At the heart of a gimbal's pitch motor, one fixed part must hold a stator (bore 14 mm, z = 2 to 7, coils from 8.5 to 12 mm radius up to z = 8.4) and two flanged bearings of 12 mm outside, whose 0.8 mm flanges start at z = 0.6 and end at z = 11, the upper one on a wave washer 0.5 mm high when fitted. It sits in a 33.4 mm bore against three lugs at z = 12.6 with M2 clearance holes at 14.4 mm radius, 90°, 210° and 335°; there it also carries a circuit board (M1.6 holes at 13.6 mm radius, 115° and 305°), and a 1.5 x 5 mm stop pin at 15.4 mm radius, 228°, down to z = 7.6. The stator's terminal block, 5.3 x 1.5 mm, passes through at 10.7 mm radius, 60°, and the rotor's rim turns up to z = 9.1. Loads are 13 N on the bearings, 0.14 N m and 5 W of heat; 1,500 a year.

Bearings and stator must share one axis, so the carrier is turned from 6061-T6 bar, which also leads the coils' heat to the drum. Only its back is milled.

A boss with a 0.97 mm wall has the stator outside and the bearings inside. Seat and boss each leave a small gap for bonding. Aluminium grows and shrinks more than steel, so in such thin rings heat would loosen a press fit round the bearings, and cold one inside the stator. The stator rests on a shoulder at z = 7, and a well at z = 9.7 takes the wave washer.

The web's underside follows what turns or bulges below it: z = 8.7 over the coils, 0.3 mm clear, and z = 9.6 over the rotor's rim, 0.5 mm clear.

The back is cut down to z = 11 except for three posts, which reach the lugs at z = 12.6. They give the M2 threads and the pin 3 mm of depth, where the web has 1.4. The board lies on them, with 1.6 mm below it for a heat pad. A slot of 5.4 x 1.6 mm keys the terminal block.

The model, in CadQuery:

```python
"""Pitch stator carrier."""

from math import cos, radians, sin
import cadquery as cq

LEAD_IN, BORE_LEAD_IN = 0.3, 0.2
SHORT = dict(nose=0, stator_bore=14, bearing_d=12)  # yaw and pitch
STATOR_TOP = 7
FLANGE_T = 0.8
WASHER_FITTED = 0.5
BOND_GAP = 0.02  # for retaining compound: heat or cold would loosen a press fit that these thin rings bear
HUB_TOP = 0.6
DRUM_BORE = 33.4
NUT_Z = 11
CARRIER_D, CARRIER_STEP_D, CARRIER_STEP, CARRIER_FACE, CARRIER_WEB, CARRIER_TOP = DRUM_BORE - 0.05, 24.7, 8.7, 9.6, 11, 12.6
CARRIER_WELL, WELL_W, STATOR_SHOULDER = NUT_Z - FLANGE_T - WASHER_FITTED, 2, 1
LUG_R = 14.4
LUG_ANGLES = (90, 210, 335)  # uneven, so that a motor fits one way only
BOARD_SCREW_R, BOARD_SCREW_ANGLES, POST_D = 13.6, (115, 305), 4.4
PIN_ANGLE = 228
PIN_HOLE_D = 1.55
PIN_R = 15.4
LEAD_R, LEAD_ANGLE, LEAD_SLOT = 10.7, 60, (5.4, 1.6)  # the stator's terminal block keys it in this slot
M2 = 2
M16 = 1.6


def polar(r, angle):
    return r * cos(radians(angle)), r * sin(radians(angle))


LUG_POINTS = [polar(LUG_R, a) for a in LUG_ANGLES]
BOARD_SCREW_POINTS = [polar(BOARD_SCREW_R, a) for a in BOARD_SCREW_ANGLES]
PIN_POINT = polar(PIN_R, PIN_ANGLE)


def carrier_profile(nose, stator_bore, bearing_d):
    seat, boss, end = (bearing_d + BOND_GAP) / 2, stator_bore / 2 - BOND_GAP, HUB_TOP + FLANGE_T - nose
    shoulder, well = stator_bore / 2 + STATOR_SHOULDER, bearing_d / 2 + WELL_W
    return [
        (seat + BORE_LEAD_IN, end), (boss - LEAD_IN, end), (boss, end + LEAD_IN), (boss, STATOR_TOP), (shoulder, STATOR_TOP), (shoulder, CARRIER_STEP),
        (CARRIER_STEP_D / 2, CARRIER_STEP), (CARRIER_STEP_D / 2, CARRIER_FACE), (CARRIER_D / 2, CARRIER_FACE), (CARRIER_D / 2, CARRIER_TOP - LEAD_IN), (CARRIER_D / 2 - LEAD_IN, CARRIER_TOP),
        (well, CARRIER_TOP), (well, CARRIER_WELL), (seat + BORE_LEAD_IN, CARRIER_WELL), (seat, CARRIER_WELL - BORE_LEAD_IN), (seat, end + BORE_LEAD_IN),
    ]


def carrier_post(a, b):
    """A post on the carrier's back, round two holes and out to the rim."""
    return (
        cq.Workplane("XY", origin=(0, 0, CARRIER_WEB))
        .polyline([a, b, (b[0] * 1.12, b[1] * 1.12), (a[0] * 1.12, a[1] * 1.12)])
        .close()
        .offset2D(POST_D / 2)
        .extrude(CARRIER_TOP - CARRIER_WEB)
    )


# all that is cleared from the back, between the posts
clearance = cq.Workplane("XY", origin=(0, 0, CARRIER_WEB)).circle((CARRIER_D + 1) / 2).extrude(CARRIER_TOP - CARRIER_WEB)
for a, b in ((LUG_POINTS[0], BOARD_SCREW_POINTS[0]), (LUG_POINTS[1], PIN_POINT), (LUG_POINTS[2], BOARD_SCREW_POINTS[1])):
    clearance = clearance.cut(carrier_post(a, b))

carrier = (
    cq.Workplane("XZ")
    .polyline(carrier_profile(**SHORT))
    .close()
    .revolve(360, (0, 0, 0), (0, 1, 0))
    .cut(clearance)
)

result = (
    carrier.copyWorkplane(cq.Workplane("XY"))
    .pushPoints(LUG_POINTS).circle(M2 / 2).cutBlind(CARRIER_TOP)
    .pushPoints(BOARD_SCREW_POINTS).circle(M16 / 2).cutBlind(CARRIER_TOP)
    .pushPoints([PIN_POINT]).circle(PIN_HOLE_D / 2).cutBlind(CARRIER_TOP)
    .pushPoints([polar(LEAD_R, LEAD_ANGLE)]).slot2D(*LEAD_SLOT, LEAD_ANGLE + 90).cutBlind(CARRIER_TOP)
)
```
